- Job: stands under each upright of a plate-cutting machine and ties it to a concrete floor.
- Datum: the upright's axis; x along the rails, y across them.
- Uprights: tubes, 114.3 (x) × 101.6 (y) mm for the rails, and 63.5 mm square for hose columns. They are painted after joining and must not trap air or water.
- Floor anchors: M12 studs at x = ±55, y = ±100, each with a levelling nut below and a clamping nut above, 18 mm across flats.
- Load: 3.3 kN downwards, as if one rail upright took the machine's whole driven side. The levelling nuts alone carry it, with no grout.
- Surroundings: dry workshop, slag and dust.
- Needed: 880 a year.

The foot bridges between four nuts, so it works in bending. Each pair of anchors takes 1.65 kN, 49 mm outside the rail post's wall: 81 N m. A plate 150 mm wide and 12.7 thick has W = 150 × 12.7² / 6 = 4,030 mm³, which gives 20 MPa. It stays flat enough to level by.

I laser-cut it from S235, which welds to the post and needs no further machining. At 150 × 240 mm it leaves 20 mm from each anchor's centre to the edges. The 14 mm holes give the M12 studs 1 mm of play all round, for anchors drilled on site. A spanner has room, as the anchors stand 49 mm from the post's face.

A 20 mm hole in the middle vents the post during welding and drains it afterwards. The corners are rounded to 6 mm.

The model, in FreeCAD:

```python
"""Foot."""

import FreeCAD as App
import Part
from FreeCAD import Vector

PLATE = 12.7
FOOT = (150, 240)
ANCHORS = [(x, y) for x in (-55, 55) for y in (-100, 100)]


def holes(shape, points, d, depth):
    """Holes sunk straight down from the points of a top face."""
    drills = [
        Part.makeCylinder(d / 2, depth, Vector(x, y, z - depth)) for x, y, z in points
    ]
    return shape.cut(drills)


def level(points, z, x=0, y=0):
    return [(x + a, y + b, z) for a, b in points]


def make_foot():
    width, length = FOOT
    foot = Part.makeBox(width, length, PLATE, Vector(-width / 2, -length / 2, 0))
    corners = [
        e
        for e in foot.Edges
        if e.BoundBox.ZLength > PLATE / 2
    ]
    foot = foot.makeFillet(6, corners)
    foot = holes(foot, level(ANCHORS, PLATE), 14, PLATE)
    foot = holes(foot, [(0, 0, PLATE)], 20, PLATE)  # vents and drains the post
    return foot.removeSplitter()


result = make_foot()
Part.show(result)
```
